- The part holds the output bearing in an exoskeleton's hip and knee drives, and carries the seal in front of it.
- Datum: joint axis, with the leg hanging down; z outward.
- Bearing outer ring: 66 mm outside, 8 mm wide, face at z 8. The housing's face is at z 8.15, so the ring stands proud. It is a light push fit in the housing, made fast with retaining compound.
- Seal: 60 mm outside, 2.1 mm wide, runs on a 55 mm shoulder.
- Housing: M3 threads at (±22, 32.5) and (±8, −37).
- The turning output arm fills the space up to z 5.
- A guard, 89 mm across, turns with the arm; its edge is at z 5. The gap behind it must be closed to dirt.
- Fixed 6 mm stop pins pass through at radius 39. Angles from straight down: 131.5° at the hip; 50° one way and 172° the other at the knee; mirrored on the other leg.
- Load: a tilting moment of 35 N m on the bearing.
- 20 a year, five for each of the four drives.

Between the arm at z 5 and the bearing at z 8 there are 3 mm. The retainer is a flat ring 2.5 mm thick, which leaves 0.5 mm of running clearance and still holds the whole width of the seal. It is laser cut from 7075-T6 with the bore undersize, then bored to 60 H8 for the seal, drilled and countersunk. Raised screw heads would strike the arm, so the four M3 heads lie flush.

The bore is 60 mm for the seal, and so overlaps the bearing's ring by 3 mm all round. As that ring stands 0.15 mm proud of the housing, the screws clamp the bearing and not the housing's face. The tilting moment lifts one edge of the ring with about 35 / 0.066 = 530 N, which four M3 screws hold easily. The retainer alone is too soft for it: at its sides it spans 71 mm between screws, and even with its ends held fast would bend by 530 × 71³ / (192 × 71 000 × 18.9) = 0.7 mm, onto the arm. So the retaining compound round the ring must carry the moment. Its shear is 35 000 / (π × 33² × 8) = 1.3 N/mm², where such compounds bear 10 and more. The drive must not be loaded before it has cured.

The outside is 89 mm, like the guard, so the two close the stops in between them, but for the 0.5 mm running gap. Fine dust can still reach the stops; the seal keeps it from the bearing. So the part as drawn misses the need to close this gap to dirt. A felt ring, 86 mm inside, 89 mm outside and 1 mm thick, must be glued to the retainer's face towards the arm. Squeezed to 0.5 mm, it rubs on the guard's edge and on the arm, and it lies clear of the pins and screw heads, which reach out to 85.2 mm across.

Six 6.4 mm holes cover the stop pins of hip and knee, left and right. One piece then serves all four drives, and unused holes do no harm.

The part in CadQuery (millimetres):

```python
"""Bearing retainer. Its z = 0 is the face towards the arm, which lies at z 5.5 from the joint's datum."""

import math
import cadquery as cq

CLEAR = {3: 3.4, 4: 4.5, 5: 5.5, 6: 6.6, 8: 9}  # ISO 273, medium
HEADS = {  # head diameter, head height, key
    "ISO4762": {3: (5.5, 3, 2.5), 5: (8.5, 5, 4), 6: (10, 6, 5), 8: (13, 8, 6)},
    "ISO7380": {3: (5.7, 1.65, 2), 4: (7.6, 2.2, 2.5), 5: (9.5, 2.75, 3), 6: (10.5, 3.3, 4), 8: (14, 4.4, 5)},
    "ISO10642": {3: (6.72, 1.86, 2), 4: (8.96, 2.48, 2.5), 5: (11.2, 3.1, 3)},
}
FLEXION, EXTENSION = 122, 25  # both joints bend so far; the hip goes back as far as a person's, the knee only to straight
RETAINER_SCREWS = [(side * x, y) for x, y in ((22, 32.5), (8, -37)) for side in (-1, 1)]  # beside the stop pins, and behind the arm
RETAINER_T, SEAL_D = 2.5, 60
STOP_PIN = 6
STOP_R = 39
STOP_OVERRUN = 4  # a pin touches its buffer at the end of the range, and its hard stop so many degrees later
STOP_REACH = {"hip": 180 - (FLEXION + EXTENSION) / 2 - STOP_OVERRUN, "knee": 46}  # degrees from the arm to a pin that has met its hard stop
STOP_ANGLES = {  # of the pins, from below towards the rear; the hip's one pin ends its range both ways
    "hip": [EXTENSION + STOP_OVERRUN + STOP_REACH["hip"]],
    "knee": [-STOP_OVERRUN - STOP_REACH["knee"], FLEXION + STOP_OVERRUN + STOP_REACH["knee"]]}
GUARD_D = 89
UNDERSIDE = cq.Plane(origin=(0, 0, 0), xDir=(-1, 0, 0), normal=(0, 0, -1))


def sin(degrees):
    return math.sin(math.radians(degrees))


def cos(degrees):
    return math.cos(math.radians(degrees))


def from_below(r, angle):
    return r * sin(angle), -r * cos(angle)


def stop_points(joint, side):
    return [from_below(STOP_R, side * angle) for angle in STOP_ANGLES[joint]]


def stop_holes(joint):
    """For the left leg and for the right."""
    return stop_points(joint, 1) + stop_points(joint, -1)


RETAINER_HOLES, RETAINER_HOLE = stop_holes("hip") + stop_holes("knee"), STOP_PIN + 0.4

retainer = (
    cq.Workplane("XY")
    .circle(GUARD_D / 2)
    .circle(SEAL_D / 2)
    .extrude(RETAINER_T)
    .faces(">Z")
    .workplane(origin=(0, 0, RETAINER_T))
    .pushPoints(RETAINER_HOLES)
    .hole(RETAINER_HOLE)
    .copyWorkplane(cq.Workplane(UNDERSIDE))
    .pushPoints([(-x, y) for x, y in RETAINER_SCREWS])
    .cskHole(CLEAR[3], HEADS["ISO10642"][3][0], 90)
)

result = retainer
```
